- Removable back cover of a round office robot; it also lets air in and out.
- Datum: body axis at floor level; angles from the rear.
- It lies on a plastic drum of 235 mm outside radius and covers a window of ±34°, from 240 to 792 mm high. A welded seam at 41° on one side should be hidden too.
- Four M4 screws, at ±38° and at heights of 374 and 803 mm, pass through panel and drum into the frame.
- Vacuum exhaust arrives at 308 mm through a filter mat 126 mm square, stuck to the panel's inside. The narrowest duct before it has a 33 mm bore.
- Warm electronics stand behind it from 402 to 782 mm and need their own air.
- Fingers must stay out.
- 12 a year.

This is a large curved sheet with many slots, in small numbers. I cut it flat from 3 mm ABS, slots included, and bend it hot over a form of the drum's radius. A mould would never pay at 12 a year.

It spans ±43° and runs from 224 to 820 mm. That puts about 20 mm of sheet outside the screws and covers the seam along the panel's height.

The exhaust grille is a 110 mm circle of slots 5 mm wide at 10 mm pitch, with a web across the middle to steady the bars. Its open area is about 4,570 mm², five times that of the 33 mm duct, so the air leaves slowly.

The electronics get two rows of 21 slots, each 5 x 55 mm. One row starts at 408 mm and the other at 722 mm, so warm air rises out and draws cool air in. No slot is wide enough for a finger.

CAD program (build123d, mm):

```python
"""Rear panel. Bearings count from the front, -y, toward +x, so the rear is at 180."""

import math
from build123d import *

SIDES = (-1, 1)
CLEAR = {3: 3.4, 4: 4.5, 5: 5.5, 6: 6.6, 8: 9}  # clearance holes, ISO 273 medium
BODY_R = 235
DRUM_T, PANEL_T = 4, 3
INNER_R, OUTER_R = BODY_R - DRUM_T, BODY_R + PANEL_T
REAR_PANEL = (43, 224, 820)
GRILLE_Z = 308
GRILLE_D = 110
GRILLE_PITCH = 10
GRILLE_SLOT = 5
GRILLE_WEB = 4
VENT_SLOTS, VENT_H, VENT_Z = 21, 55, (408, 722)  # the electronics' air comes in below and leaves above
LOW_SCREW_Z = 374
TOP_SCREW_Z = 803
REAR_POST_AT = 142


def around(bearing, z, r=BODY_R):
    """A place on an upright cylinder: z points outward, y up."""
    return Pos(0, 0, z) * Rot(0, 0, bearing) * Pos(0, -r, 0) * Rot(90, 0, 0)


def drill(d, places, deep):
    """Holes that reach so far to both sides of each place."""
    with Locations(*places):
        Cylinder(d / 2, 2 * deep, mode=Mode.SUBTRACT)


def outline(points):
    return Face(Wire.make_polygon([(u, v, 0) for u, v in points]))


def turned(points):
    """The half section (radius, height) of a round piece."""
    return Plane.XZ * outline(points)


def rolled(r0, r1, first, last, z0, z1, corner=0):
    """A rectangle rolled round the body's axis, between two bearings."""
    with BuildPart() as piece:
        revolve(Rot(0, 0, first - 90) * turned([(r0, z0), (r1, z0), (r1, z1), (r0, z1)]), Axis.Z, last - first)
        if corner:
            fillet([e for e in piece.edges().filter_by(GeomType.LINE) if abs(e.tangent_at().Z) < 0.5], corner)
    return piece.part


REAR_SCREWS = [(s * REAR_POST_AT, z) for s in SIDES for z in (LOW_SCREW_Z, TOP_SCREW_Z)]

with BuildPart() as panel:
    add(rolled(BODY_R, OUTER_R, 180 - REAR_PANEL[0], 180 + REAR_PANEL[0], *REAR_PANEL[1:], 15))
    drill(CLEAR[4], [around(a, z) for a, z in REAR_SCREWS], 6)
    slots = [((n - VENT_SLOTS // 2) * GRILLE_PITCH, z, z + VENT_H) for n in range(VENT_SLOTS) for z in VENT_Z]  # along the wall, from, to
    for u in range(-5 * GRILLE_PITCH, 6 * GRILLE_PITCH, GRILLE_PITCH):
        half = math.sqrt((GRILLE_D / 2) ** 2 - u**2)
        slots += [(u, GRILLE_Z - half, GRILLE_Z - GRILLE_WEB / 2), (u, GRILLE_Z + GRILLE_WEB / 2, GRILLE_Z + half)]
    bearing = lambda u: 180 + math.degrees(u / OUTER_R)
    add([rolled(INNER_R, OUTER_R + 3, bearing(u - GRILLE_SLOT / 2), bearing(u + GRILLE_SLOT / 2), low, high) for u, low, high in slots], mode=Mode.SUBTRACT)

result = panel.part
```
